This closes the motor in a robot's shoulder joint; 800 a year. The motor sleeve's rim is z 0, outward positive; x points to the harness side.

- Sleeve: 115 mm bore, M4 threads at 45, 135, 225 and 315° on a 126 mm circle.
- Stator: ends at z -8. A 2 mm O-ring on its outer edge, squeezed to 1.6, clamps it. Windings fill 76 to 109 mm diameter up to z -1.
- Rear shaft bearing: 47 mm outside, z -4 to 3, then 1 mm for a 280 N spring. The shaft is 35 mm.
- Brake, 5 Nm: seats at z 6, three M3 on a 76 mm circle at 30, 150 and 270°.
- Four M5 posts, 94 mm circle, at 60, 120, 240 and 300°, bring heat from the electronics.
- 8.5 mm screw heads pass on a 132 mm circle at 0, 30, 90, 150, 180, 210, 270 and 330°.
- Motor leads rise at x 51.5, y -10; a harness passes beyond x 61.

The bearing must run true to the sleeve, so its seat and the pilot are turned in one chucking. The pilot is 115.02 mm, a light press in the sleeve, which leaves no play to put the shaft off centre. I use 6061 bar because the plate also leads the electronics' heat into the housing.

The plate is 6 mm thick, from the sleeve's rim to the brake's face. Below it, a thin ring reaches z -6.4 and squeezes the O-ring to 1.6 mm. Between that ring and the 54 mm bearing boss the underside is open, so the windings clear it by 1 mm. The bearing bore is 8 mm deep, for the bearing and its spring, and a 40.5 mm opening leaves a lip for the spring to push on.

The rim is 134.5 mm across, enough for the M4 screws. It's notched wherever a screw head passes, cut flat at x 61 for the harness, and slotted 13 mm wide for the motor leads.

The model, in FreeCAD:

```python
"""End shield 32. Heights here run from the joint's output seam: the sleeve's rim, the brief's z 0, is at z 117.5."""

import FreeCAD as App
import Part
from FreeCAD import Vector
from math import cos, radians, sin

BEARING_WIDTH = 7
SHIELD_THICK = 6
LEAD_IN = 0.4
SHIELD_PRESS = 0.02
CORD, CORD_SQUEEZED = 2, 1.6  # the O-ring that clamps the stator
EAR_ANGLES, BRAKE_ANGLES, POST_ANGLES = (45, 135, 225, 315), (30, 150, 270), (60, 120, 240, 300)
MOTOR_LANE = -10  # y at which the motor's lead passes the boards' flat edge
NOTCH_WIDE = 13

race, bearing_d = 38.5, 47
wells = (0, 30, 90, 150, 180, 210, 270, 330)
gear_pcd, gear_screw_head = 132, 8.5
brake_pcd, post_pcd, ear_pcd = 76, 94, 126
ear_screw = 4
stator_d, turns, sleeve = 115, 7, 3.5

stack_top = 109.5
sleeve_top = stack_top + turns + 1
brake_z = sleeve_top + SHIELD_THICK
rear_bearing = brake_z - 3 - BEARING_WIDTH
sleeve_r = stator_d / 2 + sleeve

# Outside diameter, the bearing boss's diameter, and x of the round end of the motor leads' notch
outside, boss, notch = ear_pcd + ear_screw + 4.5, bearing_d + 7, stator_d / 2 - 4


def polar(r, angle):
    return r * cos(radians(angle)), r * sin(radians(angle))


def around(pcd, angles):
    return [polar(pcd / 2, angle) for angle in angles]


def turned(profile):
    points = [Vector(r, 0, z) for r, z in profile]
    face = Part.Face(Part.makePolygon(points + points[:1]))
    return face.revolve(Vector(0, 0, 0), Vector(0, 0, 1), 360)


def open_slot(x, y, angle, length, wide, z0, z1):
    """A slot with its round end centred on x, y, that runs out past the rim in the direction of angle."""
    r = wide / 2
    end = Part.Arc(Vector(0, r, 0), Vector(-r, 0, 0), Vector(0, -r, 0)).toShape()
    sides = Part.makePolygon([Vector(0, -r, 0), Vector(length, -r, 0), Vector(length, r, 0), Vector(0, r, 0)])
    slot = Part.Face(Part.Wire([end] + sides.Edges)).extrude(Vector(0, 0, z1 - z0))
    slot.Placement = App.Placement(Vector(x, y, z0), App.Rotation(Vector(0, 0, 1), angle))
    return slot


def end_shield_profile():
    """As turned: pilot and bearing seat in one chucking. The pilot's end squeezes the O-ring on the stator."""
    spigot, seat = stack_top + CORD_SQUEEZED, rear_bearing + BEARING_WIDTH + 1
    pilot_r, cord_r = (stator_d + SHIELD_PRESS) / 2, stator_d / 2 - CORD
    rim_r, lip_r, bearing_r, boss_r = outside / 2, (race + 2) / 2, bearing_d / 2, boss / 2
    c = LEAD_IN
    return [
        # pilot
        (pilot_r - c, spigot), (pilot_r, spigot + c), (pilot_r, sleeve_top),
        # flange
        (rim_r - c, sleeve_top), (rim_r, sleeve_top + c), (rim_r, brake_z - c), (rim_r - c, brake_z),
        # lip over the bearing
        (lip_r + c, brake_z), (lip_r, brake_z - c), (lip_r, seat + c), (lip_r + c, seat),
        # bearing seat and its boss
        (bearing_r, seat), (bearing_r, rear_bearing + c), (bearing_r + c, rear_bearing),
        (boss_r, rear_bearing), (boss_r, sleeve_top),
        # inside of the pilot
        (cord_r, sleeve_top), (cord_r, spigot + c), (cord_r + c, spigot),
    ]


part = turned(end_shield_profile())
# the seam of the turned faces lies in the motor leads' notch
part.rotate(Vector(0, 0, 0), Vector(0, 0, 1), -10)

part = part.cut(Part.makeBox(outside - sleeve_r, 2 * outside, brake_z - stack_top, Vector(sleeve_r, -outside, stack_top)))
part = part.cut(open_slot(notch, MOTOR_LANE, 0, 30, NOTCH_WIDE, stack_top, brake_z))

# Slots, open to the rim, where the screw heads pass
for angle in wells:
    x, y = polar(gear_pcd / 2 + 0.6, angle)
    part = part.cut(open_slot(x, y, 90 * round(angle / 90), 16, gear_screw_head + 1.5, sleeve_top, brake_z))

hole_patterns = [
    (around(ear_pcd, EAR_ANGLES), 4.5),  # end shield screws
    (around(brake_pcd, BRAKE_ANGLES), 3),  # brake, tapped M3
    (around(post_pcd, POST_ANGLES), 5),  # heat sink's posts, tapped M5
]
for spots, hole_d in hole_patterns:
    for x, y in spots:
        part = part.cut(Part.makeCylinder(hole_d / 2, brake_z - stack_top + 1, Vector(x, y, stack_top)))

result = part
Part.show(result)
```
